Design the seal between the cast foot of an industrial arm and the flat metal disc that closes it from below. The foot offers a machined band from its 168 mm opening out to a 193 mm recess wall; the disc is 192 mm across. Twelve M4 screws on a 180 mm circle, starting at 15° and spaced 30°, pull the two together until 0.85 mm remains between them. The joint must keep out water jets and oily coolant at 5 to 40 °C, and survive being opened for service. 2,000 a year.

Both faces are metal, flat and closely screwed, so a thin solid rubber suits better than foam. NBR withstands the oil in the coolant. At 1 mm thick it is squeezed by 0.15 mm, or 15%, in the 0.85 mm joint.

The ring takes the whole band: 192 mm outside like the disc, and 168 mm inside like the opening, so it does not hang into the foot. That makes it 12 mm wide. The twelve 4.5 mm holes lie in its middle and leave 3.75 mm of rubber on either side, so the seal runs unbroken past each screw.

It is cut flat from sheet with a steel-rule die, which is cheap enough for this volume and gives every hole in one stroke.

CAD program (CadQuery, mm):

```python
"""Base gasket."""

import cadquery as cq

CLEARANCE = {4: 4.5}
GASKET_T = 1  # rubber between metal faces, free
BASE_PLATE_D, BASE_MOUTH = 192, 168
SCREW_PCD, SCREW_COUNT, SCREW_START = 180, 12, 15

gasket = (
    cq.Workplane("XY")
    .circle(BASE_PLATE_D / 2)
    .circle(BASE_MOUTH / 2)
    .polarArray(SCREW_PCD / 2, SCREW_START, 360, SCREW_COUNT)
    .circle(CLEARANCE[4] / 2)
    .extrude(GASKET_T)
)

result = gasket
```
